- Connects a servo's crank to the jaw of a small gripper.
- Datum: the servo's shaft, seen from above, x forward; mm.
- Jaws shut: crank pin at (27.8, −21.3), jaw pin at (44.2, −8.7).
- Jaws open: crank pin at (19.8, −28.8), jaw pin at (37.4, −17.9).
- Both pins are M3 screws, fixed in crank and jaw; the link turns on both.
- Height: the jaw's pivot screw ends 2.6 below the jaw's underside, and the crank begins 7.9 below it. The link works between the two. A loose 3 mm washer on the jaw pin, between jaw and link, keeps the link below the pivot screw.
- Load: 4.5 N of push while gripping, with the servo stalled.
- Indoor use, 3,000 a year.

Both pairs of pin positions are 20.7 mm apart, so that is the distance between the holes.

There is 5.3 mm of height between the jaw's pivot screw and the crank. A flat 3 mm strip passes with room above and below, and laser-cut acrylic needs no tool.

Both screws are fixed in the neighbouring parts, so both holes are 3.2 mm and run free.

The strip is 7.4 mm wide with round ends, which leaves 2.1 mm of sheet round each hole. At the hole the section is 4.2 × 3 mm, and 4.5 N gives 0.4 MPa. At 28 mm overall it is too short and stout to buckle under that push.

The part in build123d (millimetres):

```python
"""Claw link. The origin is the middle of the crank pin's hole, on the underside; x runs to the jaw pin's hole."""

from build123d import *

T = 3  # measured for each batch of sheet, which may be 2.8 to 3.2
CLEAR = 3.2  # an M3 screw turns freely
CLAW_LINK = 20.7
CLAW_LINK_W = 7.4


def holes(diameter, *places):
    with Locations(*places):
        Circle(diameter / 2, mode=Mode.SUBTRACT)


def strip(start, end, width):
    with Locations(((start + end) / 2, 0)):
        SlotCenterToCenter(abs(end - start), width)


with BuildPart() as link:
    with BuildSketch():
        strip(0, CLAW_LINK, CLAW_LINK_W)
        holes(CLEAR, (0, 0), (CLAW_LINK, 0))
    extrude(amount=T)

result = link.part
```
